On one side of an industrial arm's shoulder, a bearing and the wires that enter the joint lie open in a 100 mm bore, and this part covers them against dust, wiping water and snagging straps. Its seat is a flat ring round that bore, 122 mm across outside, with four M3 threads, 6 mm deep, at 45° on a 111 circle; a foam gasket of 1.2 mm lies between and should be squeezed to 0.8 mm, no more. The wires stand up to 5 mm out of the seat, the part may stand out 20 mm, and it should look like a piece of the white arm, 1,000 times a year.

The cap carries no load but has a domed shape, sunk screws and a visible surface, and 1,000 a year pays for a mould. I make it in white, flame-retardant PC-ABS with 2.2 mm walls.

It is 121 mm across, just inside the ring's edge, and domes up 15 mm to a flat crown. Inside that leaves 12.8 mm above the seat, so the wires can move without rubbing.

Foam alone would let the screws crush the rim. Each screw therefore has a 5.8 mm collar that stands on the casting and stops the rim 0.8 mm above it. The heads lie in wells, 6.4 mm wide at the floor and drafted by 1°, below the dome's surface. The lowest 1 mm of the rim is straight, so its edge isn't feathered.

The part in build123d (millimetres):

```python
"""Shoulder cap."""

import math
from collections import namedtuple
from functools import cache
from build123d import *

SHOULDER_Z = 420
UPPER_ARM = 440
ELBOW_OFFSET = 40
FOREARM = 430
STOCK = 1.5  # left on castings for machining
GASKET = 0.8
COVER_WALL, COVER_LAND = 2.2, 1.0  # the land is a straight band round the rim
WELL, WELL_BOSS, WELL_COLLAR = 6.4, 9.6, 5.8  # screw wells of the covers; their collars stand on the casting
CLEAR = {3: 3.4, 4: 4.5, 5: 5.5, 6: 6.6, 8: 9.0}
INSERT = (4, 5, 8)
Ring = namedtuple("Ring", "circle count screw")
Fork = namedtuple("Fork", "gap hub seat seam near wall opening lip seal collar bearing circlip bolts bore")
FORK = {
    "shoulder": Fork(65, 63.5, 78, 90, 108, 21, 60, 2.5, 7, 85, (80, 100, 10), (78.6, 2, 2.2, 3.4), Ring(68, 6, 4), 36),
    "elbow": Fork(59, 57.5, 68, 77, 77, 28, 51, 2, 5, 75, (70, 90, 10), (68.7, 1.5, 1.6, 2.4), Ring(59, 4, 4), 44),
    "bend": Fork(35, 34, 51, 58, 48, 26, 30, 1.5, 4, 48, (45, 58, 7), (44, 1.5, 1.6, 2.5), Ring(36.5, 4, 3), 25),
}


def row(at, width, depth, side, full=0.55):
    """A section that is symmetric both ways, by its half sizes."""
    return (at, -width, width, -depth, depth, side, side, full)


TURRET_ROWS = [
    (230, -86, 86, -87, 87, 85, 85, 0.55),
    (241, -95, 101, -95, 95, 87, 87, 0.56),
    (254, -102, 113, -100, 100, 88, 88, 0.57),
    (278, -106, 121, -103, 103, 88, 88, 0.57),
    (312, -107, 122, -99, 104, 84, 80, 0.57),
    (346, -107, 122, -76, 104, 76, 60, 0.56),
    (382, -106, 122, -52, 104, 72, 42, 0.55),
    (408, -105, 122, -44, 104, 72, 36, 0.55),
    (SHOULDER_Z, -105, 122, -44, 104, 72, 36, 0.55),
]
CAP_RADIUS = 61
CAP_HEIGHT = 15
CAP_FLAT = 38
CAP_SCREWS = Ring(111, 4, 3)
SHOULDER_SCREWS = [(30, 486), (-46.5, 370), (92, 370), (-72, 300), (75, 300), (0, 242)]
ARM_ROWS = [row(0, 54, 58, 36, 0.6), row(75, 52, 54, 38, 0.6), row(140, 49, 51, 38, 0.6), row(200, 50, 51, 38, 0.6), row(231, 61, 52, 38, 0.58),
            row(261, 90, 53, 33, 0.56), row(284, 98, 54, 28), row(345, 98, 56, 27), row(410, 98, 59, 27), row(UPPER_ARM, 98, 59, 27)]
ARM_SCREWS = [(0, 490), (-50, 406), (50, 406), (-48.5, 352), (48.5, 352), (-47, 295), (47, 295)]
ELBOW_BACK = -52
ELBOW_SEAM = (ELBOW_BACK, -48, 86, -54, 54, 54, 52, 0.62)
ELBOW_DOME, ELBOW_VENT = 34, 8
ELBOW_SCREWS = [(x, z) for x in (-45, 45) for z in (-10, 52)]
FOREARM_START = 126.5
FOREARM_ROWS = [row(FOREARM_START - STOCK, 50, 50, 49), row(178, 48, 48, 47), (222, -45, 49, -46, 46, 40, 40, 0.58), (252, -51, 61, -45, 45, 32, 32, 0.57),
                (280, -62, 72, -44, 44, 24, 24, 0.55), (305, -65, 75, -43, 43, 22, 22, 0.55), *((y, -65, 75, -40, 40, 21, 21, 0.55) for y in (400, FOREARM))]
FOREARM_SCREWS = [(462.5, 0), (392, -33), (392, 33), (285, -33), (285, 33)]
HOSE_BOSS = 11
ALONG_Y = Plane((0, 0, 0), x_dir=(1, 0, 0), z_dir=(0, 1, 0))
ELBOW_AXES = Plane((0, 0, 0), x_dir=(0, 0, 1), z_dir=(0, 1, 0))


def side(x, y=0, z=0, way=None):
    """A plane that looks to one side of the arm; its y is the link's z."""
    way = way or math.copysign(1, x)
    return Plane((x, y, z), x_dir=(0, way, 0), z_dir=(way, 0, 0))


def level(z, y=0, way=1):
    """A plane that looks up or down."""
    return Plane((0, y, z), x_dir=(way, 0, 0), z_dir=(0, 0, way))


def ahead(y, z=0, way=1):
    """A plane that looks forward or back; its y is the link's z."""
    return Plane((0, y, z), x_dir=(-way, 0, 0), z_dir=(0, way, 0))


def shifted(plane, x, y, z=0):
    return Plane(plane.from_local_coords((x, y, z)), x_dir=plane.x_dir, z_dir=plane.z_dir)


def polar(radius, degrees):
    return (radius * math.cos(math.radians(degrees)), radius * math.sin(math.radians(degrees)))


def ring(bolts):
    """Evenly spaced holes that straddle the x axis."""
    return [polar(bolts.circle / 2, (k + 0.5) * 360 / bolts.count) for k in range(bolts.count)]


def rod(d, z0, z1, plane=Plane.XY, at=(0, 0)):
    return Solid.make_cylinder(d / 2, z1 - z0, shifted(plane, *at, z0))


def cone(d0, d1, z0, z1, plane=Plane.XY, at=(0, 0)):
    return Solid.make_cone(d0 / 2, d1 / 2, z1 - z0, shifted(plane, *at, z0))


def slab(width, height, z0, z1, plane=Plane.XY, corner=0, at=(0, 0)):
    face = Face.make_rect(width, height)
    face = face.fillet_2d(corner, face.vertices()) if corner else face
    return Solid.extrude(shifted(plane, *at, z0) * face, plane.z_dir * (z1 - z0))


def outline(plane, at, u0, u1, v0, v1, side0, side1, full):
    """A link's section: flat in front and behind, rounded at both sides."""
    v, half = (v0 + v1) / 2, (v1 - v0) / 2

    def quarter(u, inward, up):
        spots = [(u, v), (u, v + up * full * half), (u + inward * (1 - full), v + up * half), (u + inward, v + up * half)]
        return [plane.from_local_coords((*spot, at)) for spot in spots]

    a, b, c, d = quarter(u1, -side1, 1), quarter(u0, side0, 1)[::-1], quarter(u0, side0, -1), quarter(u1, -side1, -1)[::-1]
    return Wire([Edge.make_bezier(*a), Edge.make_line(a[3], b[0]), Edge.make_bezier(*b), Edge.make_bezier(*c), Edge.make_line(c[3], d[0]), Edge.make_bezier(*d)])


def even(rows, step):
    """Rows at even steps, on curves that pass through the given ones and never overshoot them."""
    steps = [math.hypot(b[0] - a[0], max(abs(v - u) for u, v in zip(a[1:5], b[1:5]))) for a, b in zip(rows, rows[1:])]
    rates = [[(v - u) / h for u, v in zip(a, b)] for a, b, h in zip(rows, rows[1:], steps)]
    slopes = [rates[0], *([2 * p * q / (p + q) if p * q > 0 else 0 for p, q in zip(a, b)] for a, b in zip(rates, rates[1:])), rates[-1]]
    out, count = [], min(max(round(sum(steps) / step), 12), 32)
    for i in range(count):
        s, k = i * sum(steps) / (count - 1), 0
        while k < len(steps) - 1 and s > steps[k]:
            s, k = s - steps[k], k + 1
        t, h = s / steps[k], steps[k]
        out.append([(1 + 2 * t) * (1 - t) ** 2 * a + t * (1 - t) ** 2 * h * p + t * t * (3 - 2 * t) * b + t * t * (t - 1) * h * q
                    for a, b, p, q in zip(rows[k], rows[k + 1], slopes[k], slopes[k + 1])])
    return out


def inset(rows, wall):
    """The rows of the room behind a wall."""
    out = []
    for k, r in enumerate(rows):
        a, b = rows[max(k - 1, 0)], rows[min(k + 1, len(rows) - 1)]
        edges = [r[i] + wall * math.hypot(1, (b[i] - a[i]) / (b[0] - a[0])) * (1 if i % 2 else -1) for i in range(1, 5)]
        out.append((r[0], *edges, r[5] - edges[0] + r[1], r[6] + edges[1] - r[2], r[7]))
    return out


def body(rows, plane=Plane.XY, wall=0, knuckle=False, step=13):
    """A smooth solid through rows; a knuckle closes its far end round the next axis."""
    rows = inset(even(rows, step), wall)
    sections = [outline(plane, *r) for r in rows]
    solid = Solid.make_loft(sections)
    if not knuckle:
        return solid
    axis = Axis(plane.from_local_coords((0, (rows[-1][3] + rows[-1][4]) / 2, rows[-1][0])), plane.x_dir)
    rim = [edge for edge in sections[-1].edges() if (edge.center() - axis.position).dot(plane.y_dir) > 0]
    faces = solid.faces().sort_by(Axis(plane.origin, plane.z_dir))[:-1]
    return Solid(Shell([*faces, *(Face.revolve(edge, 180, axis) for edge in rim)]))


F2, F3, F5 = FORK.values()
ELBOW_SEAT = ahead(ELBOW_BACK, 0, -1)
HOSE_SEAT = {"forearm": shifted(level(43), 48, 330), "turret": Plane((123, 10, 328), x_dir=(0, 0, -1), z_dir=(1, 0, 0))}


@cache
def turret_skin(wall=0):
    return body(TURRET_ROWS, wall=wall, knuckle=True)


@cache
def arm_skin(wall=0):
    return body(ARM_ROWS, wall=wall, knuckle=True)


@cache
def forearm_skin(wall=0):
    return body(FOREARM_ROWS, ALONG_Y, wall, knuckle=True)


Cover = namedtuple("Cover", "skin seat screws")  # skin(wall) gives the outer body, or the room behind that wall
WELL_FLOOR = 2.2
WELL_DRAFT = 1.0


def cap_skin(wall=0):
    radius, top = CAP_RADIUS - wall, CAP_HEIGHT - wall
    with BuildPart() as skin:
        with BuildSketch(Plane.XZ):
            with BuildLine():
                dome = Bezier((radius, 0), (radius - 1.5, 0.6 * top), (0.6 * radius + 0.4 * CAP_FLAT, top), (CAP_FLAT, top))
                Polyline(dome @ 1, (0, top), (0, 0), dome @ 0)
            make_face()
        revolve(axis=Axis.Z)
    return skin.part


@cache
def elbow_dome(wall=0):
    """The housing's last section, drawn in to a small flat crown."""
    at, u0, u1, _, half, side0, side1, full = ELBOW_SEAM
    middle, tall, rows = (u0 + u1) / 2, (u1 - u0) / 2 - wall, []
    for degrees in range(0, 81, 8):
        s, f = math.sin(math.radians(degrees)), math.cos(math.radians(degrees)) ** 0.85
        f *= 1 - 0.06 * s
        centre = middle + 8 * (1 - f)
        rows.append((at - (ELBOW_DOME - wall) * s, centre - tall * f, centre + tall * f, (wall - half) * f, (half - wall) * f, (side0 - wall) * f, (side1 - wall) * f, full))
    return Solid.make_loft([outline(ELBOW_AXES, *r) for r in rows])


COVERS = {
    "shoulder cap": Cover(cap_skin, Plane.XY, ring(CAP_SCREWS)),
    "shoulder cover": Cover(turret_skin, side(F2.seam), SHOULDER_SCREWS),
    "arm cover": Cover(arm_skin, side(F3.seam), ARM_SCREWS),
    "elbow cover": Cover(elbow_dome, ELBOW_SEAT, ELBOW_SCREWS),
    "wrist cover": Cover(forearm_skin, side(F5.seam), FOREARM_SCREWS),
}
VENT_SEAT = shifted(ELBOW_SEAT, 0, ELBOW_OFFSET + 4, ELBOW_DOME - 3.5)


def drafted(d, z0, z1, plane, at=(0, 0)):
    return cone(d, d + 2 * (z1 - z0) * math.tan(math.radians(WELL_DRAFT)), z0, z1, plane, at)


def beyond(name, height):
    """All that lies over a cover's seat, from a height on."""
    _, seat, screws = COVERS[name]
    return slab(290, 290, height, 60, seat, at=[(min(v) + max(v)) / 2 for v in zip(*screws)])


def cover_outside(name):
    """The cover as a full body, with its screw wells."""
    skin, seat, screws = COVERS[name]
    with BuildPart() as outside:
        add(skin(), clean=False)
        add(beyond(name, GASKET + COVER_LAND), mode=Mode.INTERSECT, clean=False)
        extrude(outside.faces().filter_by(seat).sort_by(SortBy.AREA)[-1], amount=COVER_LAND, dir=-seat.z_dir, clean=False)
        add([rod(WELL_COLLAR, 0, GASKET + COVER_LAND / 2, seat, at) for at in screws], clean=False)
        add([drafted(WELL, GASKET + WELL_FLOOR, 40, seat, at) for at in screws], mode=Mode.SUBTRACT, clean=False)
        add([rod(CLEAR[3], -1, 5, seat, at) for at in screws], mode=Mode.SUBTRACT, clean=False)
        if name == "elbow cover":
            add([drafted(ELBOW_VENT + 5, 0, 8, VENT_SEAT), rod(ELBOW_VENT, -COVER_WALL, 1, VENT_SEAT)], mode=Mode.SUBTRACT, clean=False)
        if name == "shoulder cover":
            add(cone(HOSE_BOSS + 1, HOSE_BOSS, -3, 0, HOSE_SEAT["turret"]), clean=False)
            add(rod(INSERT[1], -INSERT[2] - 1, 0, HOSE_SEAT["turret"]), mode=Mode.SUBTRACT, clean=False)
    return outside.part


def cover_room(name):
    """The room in a cover, between its screw bosses."""
    skin, seat, screws = COVERS[name]
    with BuildPart() as room:
        add(skin(COVER_WALL), clean=False)
        add(beyond(name, GASKET / 2), mode=Mode.INTERSECT, clean=False)
        add([drafted(WELL_BOSS, 0, 40, seat, at) for at in screws], mode=Mode.SUBTRACT, clean=False)
        if name == "elbow cover":
            add(drafted(ELBOW_VENT + 9, -COVER_WALL, 8, VENT_SEAT), mode=Mode.SUBTRACT, clean=False)
        if name == "shoulder cover":
            add(drafted(WELL_BOSS, -INSERT[2] - 2.5, 0, HOSE_SEAT["turret"]), mode=Mode.SUBTRACT, clean=False)
    return room.part


name = "shoulder cap"

with BuildPart() as shell:
    add(cover_outside(name), clean=False)
    add(cover_room(name), mode=Mode.SUBTRACT, clean=False)

result = shell.part
```
